- Lever in the upper grip of hand snips; it pulls one blade's tang inward. Datum: blade pivot axis, x rearward, y outward, z = 0 the shear plane; snips shut.
- Handle pivot: 5.85 mm rivet at (21.5, 0). The other handle's ears fill z = 4.3 to 6.1 and -6.3 to -8.1.
- Tang: 10 mm thick, z = -4 to 6, on a rivet at (48.5, 11). Its shoulder at x = 44.1, y above 20, must stop this handle after 9.6° of opening about that rivet.
- Lock pin at (69.5, 11.5). Both this pin and the tang rivet have 5.85 mm shanks and 5 mm tails on the -z side.
- On the lock pin swings a thumb piece, 7.6 × 6 mm, reaching 16.5 mm outward. Stop it after 18° of rearward swing and seat its 3 mm sprung ball at both ends. The ball faces the -z wall, 14 mm from the pin and, when locked, 13° outward of the x direction.
- A moulded grip slides on from behind and must stay on.
- Load: 378 N inward at x = 152.
- 200,000 a year.

A U-channel houses the tang and lock, and is stiff for its weight. I press it from 1.8 mm C45 strip, then harden and blacken it. Inside bends are 2.7 mm, 1.5 times the strip.

At the nose the walls leave 10.6 mm for the tang and lie 1 mm off the shear plane, so the ears interleave with the other handle's at 0.2 mm clearance. Behind x = 55 the channel steps out to 17.6 mm over its outside, then tapers 1° a side so that the grip slides on. Two barbs, 0.7 mm high, hold the grip.

Plain bending peaks near x = 116: 378 × 36 mm / 60 mm³ = about 230 MPa.

The web starts at x = 46, and its front edge is the opening stop. An 11.6 × 7.6 mm slot in the web lets the thumb piece through, and its ends limit the swing. Two 2.2 mm holes in the -z wall catch the ball. The rivet holes on that wall are 5 mm for the tails, except at the pivot.

CAD program (CadQuery, mm):

```python
"""Upper handle."""

import math
import cadquery as cq


def tan(degrees):
    return math.tan(math.radians(degrees))


PIVOT_X = 21.5
TANG_PIN = (48.5, 11)
LOCK_PIN = (69.5, 11.5)
LOCK_SWING = 18
BLADE_T = 8
TANG_BOTTOM = -BLADE_T / 2
BOSS_TOP = 6
SHEET = 1.8
BEND_R = 1.5 * SHEET
EAR_PLAY, EYE_PLAY = 0.2, 0.3  # between two ears; on each side of a tang's eye
NOSE_GAP = BOSS_TOP - TANG_BOTTOM + 2 * EYE_PLAY  # inside the nose
STAGGER = (SHEET + EAR_PLAY) / 2  # each nose lies this far off the shear plane, so that the walls interleave
NOSE_TOP, NOSE_BOTTOM = STAGGER + NOSE_GAP / 2 + SHEET, STAGGER - NOSE_GAP / 2 - SHEET
NOSE_R, NOSE_FROM, NOSE_ARC = 8, 113.5, 170.5
WEB_X = 46
NOTCH = (WEB_X, 18.8, 2.5)
STEP_X, STEP_RUN, STEP_R = 55, 5, 4
CHANNEL_HALF, CHANNEL_TAPER = 8.8, 1  # behind the step
FORM_X = (8, 200)  # the channel before it is trimmed
UPPER_SPINE = [(FORM_X[0], 20.2), (63, 24.3, 10), (80, 23, 20), (96, 19.8, 20), (FORM_X[1], 11.9)]
UPPER_RIM = [(76, 5.5, 60), (98, 8.4, 60), (116, 9.7, 60), (179.5, 6.2, 1), (186.5, 18)]  # under the grip
SLOT_X, SLOT_W, SLOT_R = (65.7, 77.3), 7.6, 0.8  # its ends stop the thumb slide
BARB_X, BARB_L, BARB_H = 170.5, 5, 0.7  # on both rims; they snap into a window of the grip
PIN_HOLE = 6
TAIL_STEP = 1  # a tail's hole is this much smaller than the shank's; the shank's shoulder keeps the walls apart
TAIL_D = PIN_HOLE - TAIL_STEP
UPPER_HOLES = [(PIVOT_X, 0, PIN_HOLE, PIN_HOLE), (*TANG_PIN, PIN_HOLE, TAIL_D), (*LOCK_PIN, PIN_HOLE, TAIL_D)]  # x, y, near wall, far wall
DETENT_R = 14
DETENT_FROM = 13
DETENT_HOLE = 2.2


def polar(center, radius, degrees):
    """The point at an angle on the circle around center."""
    angle = math.radians(degrees)
    return center[0] + radius * math.cos(angle), center[1] + radius * math.sin(angle)


DETENT_HOLES = [polar(LOCK_PIN, DETENT_R, DETENT_FROM - angle) for angle in (0, LOCK_SWING)]
UPPER_FAR = -1


def height(corners, x):
    """The y at x of the line through corners."""
    (x0, y0, *_), (x1, y1, *_) = next(pair for pair in zip(corners, corners[1:]) if x <= pair[1][0])
    return y0 + (y1 - y0) * (x - x0) / (x1 - x0)


def shape(corners, inset=0):
    """A sketch through corners, rounded where they have a radius, then drawn in by inset."""
    points = [c[:2] for c in corners]
    sketch = round_off(cq.Sketch().polygon([*points, points[0]]), corners)
    if inset:
        sketch = cq.Sketch().face(sketch.wires().val().offset2D(-inset)[0])
    return sketch


def round_off(sketch, corners):
    for x, y, *radius in corners:
        if radius:
            sketch = sketch.reset().vertices(cq.selectors.NearestToPointSelector((x, y, 0))).fillet(radius[0])
    return sketch.reset()


def half_width(x):
    return CHANNEL_HALF - (x - STEP_X - STEP_RUN) * tan(CHANNEL_TAPER)


def channel(spine, inset=0):
    """The solid that a handle's outside encloses, or what lies inset within it."""
    start, end = FORM_X
    wall = lambda nose, side: [(start, nose), (STEP_X, nose, STEP_R), (STEP_X + STEP_RUN, side * CHANNEL_HALF, STEP_R), (end, side * half_width(end))]
    side_view = shape([*spine, (end, -15), (start, -15)], inset)
    top_view = shape(wall(NOSE_TOP, 1) + wall(NOSE_BOTTOM, -1)[::-1], inset)
    walls = cq.Workplane("XZ", origin=(0, 30, 0)).placeSketch(top_view).extrude(60)
    return (
        cq.Workplane("XY", origin=(0, 0, -10))
        .placeSketch(side_view)
        .extrude(20)
        .intersect(walls)
        .edges()
        .filter(lambda e: e.Center().y > 10 and abs(e.tangentAt(0.5).x) > 0.5)
        .fillet(BEND_R + SHEET - inset)
    )


def handle_outline(rim):
    nose = [polar((PIVOT_X, 0), NOSE_R, NOSE_FROM + NOSE_ARC * t) for t in (0, 0.5, 1)]
    wire = (
        cq.Workplane("XY")
        .moveTo(*nose[0])
        .threePointArc(nose[1], nose[2])
        .polyline([*[c[:2] for c in rim], (rim[-1][0], 30), (WEB_X, 30), NOTCH[:2]], includeCurrent=True)
        .close()
        .val()
    )
    return round_off(cq.Sketch().face(wire), [*rim, NOTCH])


def handle(spine, rim, holes):
    """A U-channel, open toward its mate, with two ears ahead of its web and two barbs near its tail."""
    plane = cq.Workplane("XY", origin=(0, 0, -10))
    outline = plane.placeSketch(handle_outline(rim)).extrude(20)
    barbs = (
        cq.Workplane("XY", origin=(0, 0, -10))
        .polyline([
            (BARB_X, height(rim, BARB_X) + BARB_H),
            (BARB_X, height(rim, BARB_X) - BARB_H),
            (BARB_X + BARB_L, height(rim, BARB_X + BARB_L)),
        ])
        .close()
        .extrude(20)
    )
    body = channel(spine).cut(channel(spine, SHEET)).intersect(outline.union(barbs))
    for x, y, *sizes in holes:
        for side, size in zip((1, -1), sizes):
            body = body.cut(cq.Workplane("XY", origin=(x, y, 0)).circle(size / 2).extrude(10 * side))
    return body


slot = (
    cq.Workplane("XZ", origin=(sum(SLOT_X) / 2, 0, 0))
    .placeSketch(cq.Sketch().rect(SLOT_X[1] - SLOT_X[0], SLOT_W).vertices().fillet(SLOT_R).reset())
    .extrude(-30)
)
detents = cq.Workplane("XY").pushPoints(DETENT_HOLES).circle(DETENT_HOLE / 2).extrude(10 * UPPER_FAR)

result = handle(UPPER_SPINE, UPPER_RIM, UPPER_HOLES).cut(slot).cut(detents)
```
